- Closes the upper, outer side of a camera in a drone's turning head, and leaves its switch in reach.
- Datum: the lens mount's plane, distances back from it in mm, and the cover's centre line.
- It lies on the edge of a metal cradle, which has M2.5 threads 33 back and 23 either side of the centre line.
- The head's side plates stand 59 apart and rise 1.5 above that edge.
- The camera's switch lies 13 back, on the centre line, in a recess 10 long and 4 wide.
- The head's roof begins 37.7 back.
- It comes off whenever the camera is changed.
- Outdoors, dust and dew; no load but handling. 240 a year.

This is a lid with no load on it, so a flat piece of phenolic laminate will do, routed and drilled in one set-up. The 1.5 mm sheet brings it flush with the side plates, so no edge stands out to catch a hand.

It is 58.8 wide, which leaves 0.1 mm on each side between the plates. It starts at the lens mount and runs 37 back, past the screws and just short of the roof.

Two 2.7 mm holes take the M2.5 screws into the cradle, so two screws free it when the camera is changed. The front edge has no screw of its own. The side plates keep it from shifting sideways.

The switch opening is a round-ended slot, 15 x 5, centred 13 back. It is longer than the recess so that the tip of a pen can push the switch to either end. A fingertip is too broad for the 5 mm width.

CAD program (build123d, mm):

```python
"""Shoulder cover."""

from build123d import *

THIN = 1.5
CLEAR = {2.5: 2.7, 3: 3.2}  # clearance holes
HEAD_HALF = 29.5
CRADLE_AT = 33
COVER_BOLT = 23
SHOULDER_L = 37
SWITCH_SLOT = (15, 5)
SWITCH_AT = 13


def holes(places, d):
    """Round holes in the sketch that is being drawn."""
    add([Pos(*place) * Face(Wire.make_circle(d / 2)) for place in places], mode=Mode.SUBTRACT)


length = SHOULDER_L
slot = SWITCH_SLOT

with BuildPart() as plate:
    with BuildSketch():
        Rectangle(length, 2 * HEAD_HALF - 0.2, align=(Align.MIN, Align.CENTER))
        holes([(CRADLE_AT, side * COVER_BOLT) for side in (-1, 1)], CLEAR[2.5])
        if slot:
            with Locations((SWITCH_AT, 0)):
                SlotOverall(*slot, mode=Mode.SUBTRACT)
    extrude(amount=THIN)

result = plate.part
```
